Wind buffets an open window and can make its crank creep, so the crank's shaft needs a steady drag of at least 50 N of end pressure. The spring for it goes over a 9.54 mm shaft into an M14 × 1 threaded bore, between a flat bronze washer, 12.8 mm outside with a 9.9 mm hole, and the flat end of an adjusting sleeve, 12.8 mm across with a 9.6 mm bore. At assembly the sleeve is run down until everything is solid, then backed off 0.05 mm. Closing a jammed window sends 1,850 N through the same stack, and the shaft may then move no further than that 0.05 mm. Moisture reaches the bore. Yearly need: 50,000.

Only 0.05 mm of movement is allowed, so the spring must be stiff, short in travel and safe when squeezed flat. A single dished ring does this.

It is stamped from 0.4 mm stainless 301 spring strip, which needs no plating in a damp bore, and dished by 0.15 mm. Backed off 0.05 mm, the sleeve leaves a 0.45 mm gap for a ring that stands 0.55 mm free, so it stays squeezed by 0.1 mm. The preload is estimated at 85 N, to be tested.

Under heavy thrust the ring goes flat and acts as a shim: 1,850 N over 51.7 mm² is 36 MPa. Its bending stress when flat is estimated at 1,000 MPa, still elastic for this strip.

The ring is 12.8 mm outside, like the faces on both sides, and its 9.9 mm hole clears the shaft. It is 1.45 mm wide, well over the strip's thickness, so it stamps cleanly.

The model, in FreeCAD:

```python
"""Spring washer. Dished, and drawn at its free height; in place it is squeezed by 0.1 mm."""

import FreeCAD as App
import Part
from FreeCAD import Vector

WASHER_D = 12.8
WASHER_HOLE = 9.9
DISH_T, DISH_H = 0.4, 0.15  # the spring washer presses with 85 N; flat, at 125 N and 1000 MPa, it is still elastic and bears as a shim

profile = Part.makePolygon(
    [
        Vector(WASHER_D / 2, 0, 0),
        Vector(WASHER_D / 2, 0, DISH_T),
        Vector(WASHER_HOLE / 2, 0, DISH_H + DISH_T),
        Vector(WASHER_HOLE / 2, 0, DISH_H),
        Vector(WASHER_D / 2, 0, 0),
    ]
)
result = Part.Face(profile).revolve(Vector(0, 0, 0), Vector(0, 0, 1), 360)
Part.show(result)
```
